A pair of small angular-contact bearings holds a gear shaft in a robot's wrist. Something has to press their outer rings forward and take out the end play, adjustable from outside the housing.

Taking the rear face of the bearings as zero:
- the housing bore is 28 mm, and the outer bearing ring is solid from 24.1 mm outward
- the inner ring reaches 18.9 mm, and the shaft behind it is 19 mm thick. Both turn at up to 4,200 rpm against the housing and must stay free.
- three cone-point screws, M6 with a 90° cone and a 1.5 mm flat tip, come in radially at 7 mm, evenly spaced
- the shaft thickens to 24 mm at 11 mm
- gear thrust reaches about 850 N.

It sits in grease. Needed: 1,000 a year.

The screws push inward and the bearings need a push along the axis, so the part is a wedge: a ring with a 45° bevel that matches the 90° cones. Its 6 mm width puts the screws' axes 1 mm behind it, and each cone bears on a 2 mm bevel round the rear rim. Turning the three screws evenly moves the ring forward.

It is 27.9 mm outside, so it slides in the 28 mm bore and settles flat on the bearing. The 22 mm bore clears shaft and inner ring by 1.5 mm, while the front face still bears on the outer ring from 24.1 mm outward. There 850 N gives under 10 MPa, and each screw takes about 280 N along the axis.

C45 bar is strong enough without hardening. The ring is drilled, turned, bevelled and parted off in one holding.

CAD program (CadQuery, mm):

```python
"""Thrust ring."""

import cadquery as cq

LEAD_IN = 0.5
STUB_BEARING_OUTSIDE = 28  # ISO 15, 7902A

RING_WIDTH = 6
RING_BEVEL = 2

result = (
    cq.Workplane("XY")
    .circle((STUB_BEARING_OUTSIDE - 0.1) / 2)
    .circle(22 / 2)
    .extrude(RING_WIDTH)
    # the bevel on the top rim
    .faces(">Z").edges(cq.selectors.RadiusNthSelector(-1)).chamfer(RING_BEVEL)
    # lead-in chamfers on the other corners
    .faces(">Z").edges(cq.selectors.RadiusNthSelector(0)).chamfer(LEAD_IN)
    .faces("<Z").edges().chamfer(LEAD_IN)
)
```
